A filling machine's base has an open slot along the top of each side. This strip closes it, so that oil and dirt stay out.

- The slot is 518 mm long.
- Measured down from the top face: a recess 9.2 mm wide to 1 mm, a neck 6 mm wide to 2.5 mm, then a channel 8 mm wide to 5.5 mm.
- The strip lies flush with the top face.
- It is pressed in by hand from above, without tools or adhesive, and stays in when the machine is wiped down.
- It meets oil drips and is easy to see against grey metal.
- 600 a year.

One constant section over 518 mm, about 310 m a year, suits an extruded profile cut to length. A soft grade of PVC bends enough to snap in and can be coloured right through, here blue.

The cap is 9 mm wide and 1 mm thick, so it fills the recess flush with 0.1 mm to spare on each side. Two legs, each 1 mm thick, hang from it. They stand 5.9 mm apart over their outer faces and so slide in the 6 mm neck. Barbs widen them to 6.7 mm, and each leg gives inward by 0.35 mm as it passes.

The barbs' flat shoulders lie 2.5 mm below the top, right under the neck's lips, and hold the strip down. Below them the legs taper back to 5.9 mm, which leads them into the neck. They end 5 mm down, 0.5 mm short of the channel's floor, so the cap seats first.

CAD program (OpenSCAD, mm):

```openscad
// Slot strip.

$fn = 96;

BASE_L = 518;
STRIP_W = 9;
STRIP_T = 1;
SLOT_NECK = 6;
SLOT_LIP = 2.5;
SLOT_DEEP = 5.5;

leg = SLOT_NECK / 2 - 0.05;
barb = SLOT_NECK / 2 + 0.35;
low = 0.5 - SLOT_DEEP;

// right half of the profile, from the inside of the leg to the top edge
half = [
    [leg - 1, -STRIP_T],
    [leg - 1, low],
    [leg, low],
    [barb, -SLOT_LIP - 0.5],
    [barb, -SLOT_LIP],
    [leg, -SLOT_LIP],
    [leg, -STRIP_T],
    [STRIP_W / 2, -STRIP_T],
    [STRIP_W / 2, 0]
];

module profile() {
    polygon(concat(
        half,
        [for (i = [len(half) - 1 : -1 : 0]) [-half[i][0], half[i][1]]]
    ));
}

module strip() {
    translate([0, BASE_L, 0])
        rotate([90, 0, 0])
            linear_extrude(height = BASE_L)
                profile();
}

strip();
```
